Someone on the bank holds a model boat's hand controller by this handle, often for a whole afternoon and with wet hands. It lies across two flat aluminium rails, each 16 mm wide and 2 mm thick, with their middles 75 mm apart, and a 2.9 mm tapping screw, 16 mm long, comes up through each rail. The controller weighs less than 1 kg, and we make one a year.

Wood is pleasant to hold for hours and doesn't feel cold when wet, so the handle is walnut, oiled. It is sawn from a ready-rounded moulding, which leaves only the ends and two holes to do.

The section is 28 mm square with 10 mm corner radii. That fills the hand without an edge, yet keeps a flat 8 mm wide underneath, on which the handle sits on the rails without rocking. The length of 152 mm is more than a hand's breadth of some 90 mm, but underneath only 59 mm is free between the rails, so a whole hand closes over a rail too. Before the handle is fitted, the rails' edges and ends under it must be rounded to 1 mm, or they dig into wet fingers. The handle's ends have 2.5 mm chamfers, so they don't dig into the palm.

The screws enter the wood by 14 mm, after the rail's 2 mm. Their pilot holes are 2.1 mm wide and 16 deep, so the tips don't bottom and split the wood. The holes are 75 mm apart, and the handle sits 3 mm to one side of the middle between the rails.

CAD program (CadQuery, mm):

```python
"""Grip. The origin is the handle's middle, with x along it and z up; it sits on the rails at z = -14, and the middle between them is at x = 3."""

import cadquery as cq

SIDES = (1, -1)  # the two rails
LADDER_X = 37.5
GRIP, GRIP_R, GRIP_CHAMFER, GRIP_AT = (152, 28), 10, 2.5, (-3, -204)

GRIP_HOLES = [(s * LADDER_X - GRIP_AT[0], 0) for s in SIDES]

holes = (
    cq.Workplane("XY", origin=(0, 0, -GRIP[1] / 2))
    .pushPoints(GRIP_HOLES)
    .circle(2.1 / 2)
    .extrude(16)
)

grip = (
    cq.Workplane("YZ")
    .rect(GRIP[1], GRIP[1])
    .extrude(GRIP[0] / 2, both=True)
    .edges("|X")
    .fillet(GRIP_R)
    .faces("<X or >X")
    .edges()
    .chamfer(GRIP_CHAMFER)
    .cut(holes)
)

result = grip
```
